The camera unit of our drone comes off by hand. You are designing the half of the quick mount that stays on the aircraft.

Datum: the camera's yaw axis, y forward, z = 0 at the dock's underside. The belly is flat at z 5.6, with 2.4 mm screw holes at (±11, ±15) and a slot for a ribbon at y −9. An electrical pad block, 14 × 8 mm, must show in the underside at y −9.

The camera's plate slides on from the front. Four lips, each 8 mm long, at y ±8, reach in to x ±15.9. They have grooves from z −0.2 to 1.7 and x out to ±18.7. A sprung barb, 10 mm wide, rises to z 1.6 between y 14 and 18.2. Stops on the plate meet the dock's front at y 20.

The unit weighs 0.19 kg and pulls with up to 5.5 N. Grit will get in. 20,000 a year.

The dock is a shallow box with a flange: one moulding in PC-ABS, open toward the belly so that it draws straight.

The flange is 37 mm wide and 1.5 mm thick. In a 1.9 mm groove that leaves 0.4 mm, enough to slide with some grit. The unit's weight lies near the rear pair of lips, so each of those takes about 5.5 / 2 = 2.8 N. On 8 mm of flange, at most 3 mm out, that gives about 2.8 MPa.

The box above is 31 mm wide, clear of the lips, and 5.6 mm high to reach the belly. Its 1.4 mm walls leave room for the ribbon. Four bosses take screws from inside the hull, so nothing on the outside can be undone by mistake.

At the front the flange narrows by 2 mm a side and its top slopes down, to lead it into the lips. A window of 11 × 4.6 mm catches the barb, and another fits the pad block.

The part in CadQuery (millimetres):

```python
"""Gimbal dock. The quick mount's rails under the belly."""

import math
import cadquery as cq

CHINE_Z = 137
WALL = 1.5
DRAFT = 1
LEDGE = (33.5, -27)
PIN_DRAFT = 0.6
PILOT = 1.7
BOSS = 4.2
GIMBAL_Z = 42
BELLY = CHINE_Z + LEDGE[1] - GIMBAL_Z
DOCK_Z = 62.4
DOCK = (31, 40)
DOCK_FLANGE = 3
DOCK_SCREWS, CONTACT, CONTACT_Y = [(x, y) for x in (-11, 11) for y in (-15, 15)], (14, 8), -9
BARB_HALF = 5
BARB_Y = (14, 18.2)
LEAD_IN = (0.9, 2.4)


def tan(degrees):
    return math.tan(math.radians(degrees))


def posts(d, z0, z1, points, draft):
    """Round posts or holes, d across at z0, which narrow toward z1 by their draft."""
    h = abs(z1 - z0)
    cone = cq.Solid.makeCone(d / 2, d / 2 - h * tan(draft), h, cq.Vector(0, 0, z0), cq.Vector(0, 0, z1 - z0))
    return cq.Workplane("XY").pushPoints(points).eachpoint(lambda loc: cone.moved(loc))


def fin(x, y, z0, z1, draft=0.5):
    """A rib, pad or slot with these sizes at z0, which narrows toward z1 by its draft."""
    lean = abs(z1 - z0) * tan(draft)
    return (
        cq.Workplane("XY", origin=(0, 0, z0))
        .rect(x, y)
        .workplane(offset=z1 - z0)
        .rect(x - 2 * lean, y - 2 * lean)
        .loft(ruled=True)
    )


def both_sides(half):
    """A symmetric outline from its right half, listed from the top down."""
    return [*[(-x, y) for x, y in half if x], *half[::-1]]


(w, length), h, (rise, run) = DOCK, BELLY - DOCK_Z, LEAD_IN
edge, end = w / 2 + DOCK_FLANGE, length / 2

plate = (
    cq.Workplane("XY")
    .polyline(both_sides([(edge - 2, end), (edge, end - 5), (edge, 1 - end), (edge - 1, -end)]))
    .close()
    .extrude(WALL)
)

# the rails' lead-in
lead_in = (
    cq.Workplane("YZ", origin=(w / 2, 0, 0))
    .polyline([(end, WALL - rise), (end, WALL), (end - run, WALL)])
    .close()
    .extrude(DOCK_FLANGE)
)

openings = (
    cq.Workplane("XY")
    .center(0, CONTACT_Y)
    .rect(CONTACT[0] + 0.1, CONTACT[1] + 0.1)
    .extrude(WALL)
    .union(
        cq.Workplane("XY")
        .center(0, sum(BARB_Y) / 2)
        .rect(2 * BARB_HALF + 1, BARB_Y[1] - BARB_Y[0] + 0.4)
        .extrude(WALL)
    )
)

result = (
    plate
    .cut(lead_in)
    .cut(lead_in.mirror("YZ"))
    .union(fin(w, length, WALL, h, DRAFT))
    .cut(fin(w - 2.8, length - 2.8, h, WALL, DRAFT))
    .union(posts(BOSS, h, 1, DOCK_SCREWS, -DRAFT))
    .cut(posts(PILOT, h, 0, DOCK_SCREWS, PIN_DRAFT))
    .cut(openings)
)
```
